We need the middle body of a fan-less 32 kg servo motor. It holds the stator, sheds its heat and joins two end castings.

Datum: front end face; angles counter-clockwise from horizontal, seen from behind.

- Castings seat at 0 and 168 mm, and the frame is earthed through these faces. Each has a 155.92 mm spigot, 5.5 mm long, with an O-ring that seals in the frame, and four M8 screws on a 172 mm circle from 57.5°, reaching 18 mm in at the front and 17 mm at the rear.
- A 4 mm dowel, 6 mm deep, clocks each: front at (35, -76.5), rear at (-35, 76.5).
- Stator core: steel, 150 +0.12/0 across, from 22 to 162 mm, with a 6 × 4 key at the bottom centred on radius 75.25.
- M12 mounting screws pass outside at 45° on a 200 mm circle.
- Two M8 eyebolts with 12 mm shanks go on top.

Peak torque is 72 N m. The frame runs 70 K above room temperature, in coolant splash. Stay within 90 mm of the centre at the sides and below. 3,000 a year.

Everything outside runs straight from end to end, so one extruded 6063-T6 section gives tube, fins and screw lobes. It is then sawn, bored, broached, drilled, tapped and painted, with the bores and end faces masked: paint on the end faces would break the earth path.

The tube is 164 mm outside, which leaves 7 mm round the core. Fifteen fins a side at 7 mm pitch reach at most 88 mm. Gaps in the fins let the M12 screws pass.

The bore is 149.9 0/-0.04, so the core sits 0.10 to 0.26 mm tight. Heat takes about 0.12 mm of that, so the joint is also bonded and keyed. The core stops on a shoulder at 22 mm.

Flats 86 mm from the centre thicken top and bottom. The keyway keeps 8.5 mm of wall behind it. The eyebolts stand 33 mm off centre, where the wall is nearly 19 mm. On the centreline it is 11 mm, and their 17 mm deep holes would break into the bore.

CAD program (FreeCAD, mm):

```python
"""Frame."""

import math
import FreeCAD as App
import Part
from FreeCAD import Vector

PITCH = {2.5: 0.45, 3: 0.5, 4: 0.7, 5: 0.8, 6: 1, 8: 1.25}  # ISO coarse threads
DRILL_POINT = 140
LEAD_IN = 0.5
DRAFT = 1
SHIELD_T = 26
TIE_PCD = 172
TIE_ANGLE = 57.5
SPIGOT_D = 156
DOWEL_AT = (35, -76.5)
DOWEL_DEPTH = 7
DOWEL_PRESS_D = 3.98
FRAME_X, FRAME_L, FRAME_D = SHIELD_T, 168, 164
FRAME_TOP, FRAME_TOP_W, FRAME_LOBE_R, FRAME_BLEND = 86, 87, 9, 4
FIN_PITCH, FIN_TIP, FIN_TAPER, FIN_ROOT_R = 7, 2.2, 1.5, 1.2
SIDE_FINS = dict(zip(range(-5, 8), (86, 87, 88, 88, 88, 88, 88, 88, 88, 87.5, 87, 86, 83)))  # pitches from the middle: reach of the tip
TOP_FINS = {49: 78, 56: 76}  # distance from the middle: reach of the tip
FRAME_VALLEYS = ((37, 53), (133, 143))  # angles between which the mounting bolts pass
FRAME_STEP_D = 148
FRAME_RECESS = 6
FRAME_BORE = 149.9  # the core stands between a shoulder and the rear spigot, in a bonded shrink fit of 0.1 to 0.26 that is drawn at its loosest
REAR_RECESS_D = SPIGOT_D - 0.05  # opens as the frame shrinks onto the core
STATOR_KEY_W, STATOR_KEY_H, STATOR_KEY_R, STATOR_KEY_PLAY = 6, 4, 75.25, 0.1  # key steel 6 x 4 clocks the core and backs up the shrink fit
STATOR_KEY_ANGLE = 270  # the keyway lies in the thick wall of the bottom flat
TIE_THREAD = 21
EYEBOLTS = ((-36, -33, 52), (36, 33, 138))  # from the frame's middle: along, across, and the turn of the ring's axis
EYE_SHANK = 12
EYE_THREAD = EYE_SHANK + 2
CORE_X = 48

ORIGIN, AXIS_Z = Vector(0, 0, 0), Vector(0, 0, 1)


def polar(radius, angle):
    return radius * math.cos(math.radians(angle)), radius * math.sin(math.radians(angle))


def circle_of(pcd, start, count=4):
    return [polar(pcd / 2, start + 360 * k / count) for k in range(count)]


def slope(height, angle=DRAFT):
    return height * math.tan(math.radians(angle))


def round_piece(points):
    """A round piece about the z axis, from the (diameter, z) points of its half section."""
    corners = [Vector(d / 2, 0, z) for d, z in points]
    section = Part.Face(Part.makePolygon(corners + corners[:1]))
    return section.revolve(ORIGIN, AXIS_Z, 360)


def tap_drill(size):
    return round(size - PITCH[size] + 0.001, 1 if size > 2.5 else 2)


def drill_depth(size, thread):
    """Full diameter of the tap drill: one and a half pitches past the thread."""
    return round(thread + 1.5 * PITCH[size] + 0.1, 1)


def drill_tip(d):
    return d / 2 / math.tan(math.radians(DRILL_POINT / 2))


def tapped_hole(size, thread):
    """A blind tapped hole, from z = 0 downward."""
    core, deep = tap_drill(size), drill_depth(size, thread)
    return round_piece([(0, 0), (size, 0), (size, -thread), (core, -thread), (core, -deep), (0, -deep - drill_tip(core))])


def blind_hole(d, depth):
    return round_piece([(0, 0), (d, 0), (d, -depth), (0, -depth - drill_tip(d))])


def at_front(points, z):
    """Places for holes that enter a face which looks toward -z."""
    return [App.Placement(Vector(x, y, z), App.Rotation(Vector(0, 1, 0), 180)) for x, y in points]


def at_rear(points, z):
    return [App.Placement(Vector(x, y, z), App.Rotation()) for x, y in points]


def copies(shape, places):
    return [shape.transformed(place.toMatrix()) for place in places]


TIE_HOLES = circle_of(TIE_PCD, TIE_ANGLE)
REAR_DOWEL_AT = (-DOWEL_AT[0], -DOWEL_AT[1])
CORE_Z = CORE_X - FRAME_X
FRAME_FRONT_BORE = [(SPIGOT_D + 2 * LEAD_IN, 0), (SPIGOT_D, 2 * LEAD_IN), (SPIGOT_D, FRAME_RECESS), (FRAME_STEP_D, FRAME_RECESS)]
FRAME_REAR_BORE = [(REAR_RECESS_D + 2 * LEAD_IN, FRAME_L), (REAR_RECESS_D, FRAME_L - 2 * LEAD_IN), (REAR_RECESS_D, FRAME_L - FRAME_RECESS),
                   (FRAME_BORE + 2 * LEAD_IN, FRAME_L - FRAME_RECESS), (FRAME_BORE, FRAME_L - FRAME_RECESS - LEAD_IN), (FRAME_BORE, CORE_Z), (FRAME_STEP_D, CORE_Z)]
KEYWAY_W, KEYWAY_FLOOR = STATOR_KEY_W + STATOR_KEY_PLAY, STATOR_KEY_R + STATOR_KEY_H / 2 + 2 * STATOR_KEY_PLAY
EYE_HOLES = [(across, FRAME_TOP, FRAME_L / 2 + along) for along, across, turn in EYEBOLTS]


def fin(offset, reach):
    """A tapered fin with a round tip, along +x at that offset."""
    root, r = math.sqrt((FRAME_D / 2 - 4) ** 2 - offset ** 2), FIN_TIP / 2
    wide = r + slope(reach - root, FIN_TAPER)
    corners = [Vector(reach - r, offset + r, 0), Vector(root, offset + wide, 0), Vector(root, offset - wide, 0), Vector(reach - r, offset - r, 0)]
    flanks = Part.makePolygon(corners)
    tip = Part.Arc(corners[3], Vector(reach, offset, 0), corners[0]).toShape()
    return Part.Face(Part.Wire(flanks.Edges + [tip])).extrude(Vector(0, 0, FRAME_L))


def corners_on_circle(body, d):
    """The lengthwise edges of the extrusion that lie on that diameter."""
    return [e for e in body.Edges
            if abs(e.Length - FRAME_L) < 0.01 and abs(math.hypot(e.CenterOfMass.x, e.CenterOfMass.y) - d / 2) < 0.01]


def in_valley(edge):
    angle = math.degrees(math.atan2(edge.CenterOfMass.y, edge.CenterOfMass.x)) % 180
    return any(a < angle < b for a, b in FRAME_VALLEYS)


def frame_extrusion():
    """The extruded section: a tube with two flat faces, four screw lobes and fifteen fins a side."""
    tube = Part.makeCylinder(FRAME_D / 2, FRAME_L)
    flats = Part.makeBox(FRAME_TOP_W, 2 * FRAME_TOP, FRAME_L, Vector(-FRAME_TOP_W / 2, -FRAME_TOP, 0))
    flats = flats.makeFillet(1, [e for e in flats.Edges if abs(e.CenterOfMass.z - FRAME_L / 2) < 0.01])
    parts = [flats]
    for x, y in TIE_HOLES:
        lobe = Part.makeCylinder(FRAME_LOBE_R, FRAME_L)
        # the seam faces the middle, inside the tube
        lobe.rotate(ORIGIN, AXIS_Z, math.degrees(math.atan2(y, x)) + 180)
        lobe.translate(Vector(x, y, 0))
        parts.append(lobe)

    side = [fin(step * FIN_PITCH, reach) for step, reach in SIDE_FINS.items()]
    side += [fin(offset, reach).rotated(ORIGIN, AXIS_Z, 90) for offset, reach in TOP_FINS.items()]
    web_w, web_h = FRAME_LOBE_R + 3, 3
    web_x, web_y = TIE_HOLES[3][0] - 1, TIE_HOLES[3][1] + FRAME_LOBE_R
    side.append(Part.makeBox(web_w, web_h, FRAME_L, Vector(web_x - web_w / 2, web_y - web_h / 2, 0)))  # web between the lobe and the fin beside it
    parts += side + [piece.rotated(ORIGIN, AXIS_Z, 180) for piece in side]

    body = tube.multiFuse(parts).removeSplitter()
    body = body.makeFillet(FRAME_BLEND, [e for e in corners_on_circle(body, FRAME_D) if in_valley(e)])
    return body.makeFillet(FIN_ROOT_R, [e for e in corners_on_circle(body, FRAME_D) if not in_valley(e)])


frame = frame_extrusion()

bore = round_piece([(0, 0), *FRAME_FRONT_BORE, *FRAME_REAR_BORE[::-1], (0, FRAME_L)])
bore.rotate(ORIGIN, AXIS_Z, STATOR_KEY_ANGLE)  # the seam falls in the keyway
frame = frame.cut(bore)

holes = copies(tapped_hole(8, TIE_THREAD), at_front(TIE_HOLES, 0) + at_rear(TIE_HOLES, FRAME_L))
holes += copies(blind_hole(DOWEL_PRESS_D, DOWEL_DEPTH), at_front([DOWEL_AT], 0) + at_rear([REAR_DOWEL_AT], FRAME_L))
holes += copies(tapped_hole(8, EYE_THREAD), [App.Placement(Vector(*at), App.Rotation(Vector(1, 0, 0), -90)) for at in EYE_HOLES])
frame = frame.cut(holes)

keyway = Part.makeBox(KEYWAY_FLOOR, KEYWAY_W, FRAME_L, Vector(0, -KEYWAY_W / 2, 0))
keyway.rotate(ORIGIN, AXIS_Z, STATOR_KEY_ANGLE)
frame = frame.cut(keyway)

result = frame
Part.show(result)
```
